- Gives a mower's sloping instrument panel a firm hold at one side of the electrics box.
- Datum: inner face of the box's steel side wall, 1.5 mm thick.
- Two M8 screws come through the panel, 22.5 mm from that wall and 26 mm apart along the slope.
- The cleat lies flat against the panel's back.
- Nobody can reach behind the panel once it is on. It comes off for every electrical repair.
- The panel with its switches weighs about 3 kg. Rough ground shakes it at up to 5 g, 150 N on four screws.
- Dry to damp. 1,000 a year.

The screws need threads that stay put with nobody behind them, and the 1.5 mm wall has no face that points their way. So I weld a small tab to the wall and put weld nuts on it.

The tab is 3 mm DC01, 52 × 36.5 mm. Two 10.5 mm holes centre the collars of M8 weld nuts, 26 mm apart. The plate runs 14 mm past them on the free side, which leaves room for the weld around each nut. Its straight 52 mm edge meets the wall and carries the weld.

Each screw sees about 40 N. The two together bend the tab with 1.8 N m at the wall, about 23 N/mm², so strength doesn't set the thickness. The two free corners have a 6 mm radius. The outline is symmetrical, so it fits either side. It is laser-cut, tumbled and coated with the box, with the threads masked.

CAD program (build123d, mm):

```python
"""Panel cleat. Origin midway between the holes, at half thickness; the wall's inner face is at x = 22.5, and y runs along the slope."""

from build123d import *

SIDES = (-1, 1)  # either way along the slope
WELD_NUT_HOLE = 10.5
SHEET = 1.5
HALF = 300
CLEAT_X, CLEAT_SS, CLEAT_T = 276, (40, 66), 3


def outline(points):
    """A polygon; a third number at a point rounds that corner."""
    with BuildSketch() as sketch:
        with BuildLine():
            Polyline(*(p[:2] for p in points), close=True)
        make_face()
        for x, y, r in (p for p in points if len(p) == 3):
            fillet(sketch.vertices().sort_by_distance((x, y, 0))[0], r)
    return sketch.sketch


def holes(d, spots):
    """Round holes of one size, as a sketch."""
    with BuildSketch() as sketch:
        with Locations(*spots):
            Circle(d / 2)
    return sketch.sketch


reach, span = HALF - SHEET - CLEAT_X, CLEAT_SS[1] - CLEAT_SS[0]
with BuildPart() as cleat:
    with BuildSketch():
        add(outline([(reach, -span), (reach, span), (-14, span, 6), (-14, -span, 6)]))
        add(holes(WELD_NUT_HOLE, [(0, s * span / 2) for s in SIDES]), mode=Mode.SUBTRACT)
    extrude(amount=CLEAT_T / 2, both=True)

result = cleat.part
```
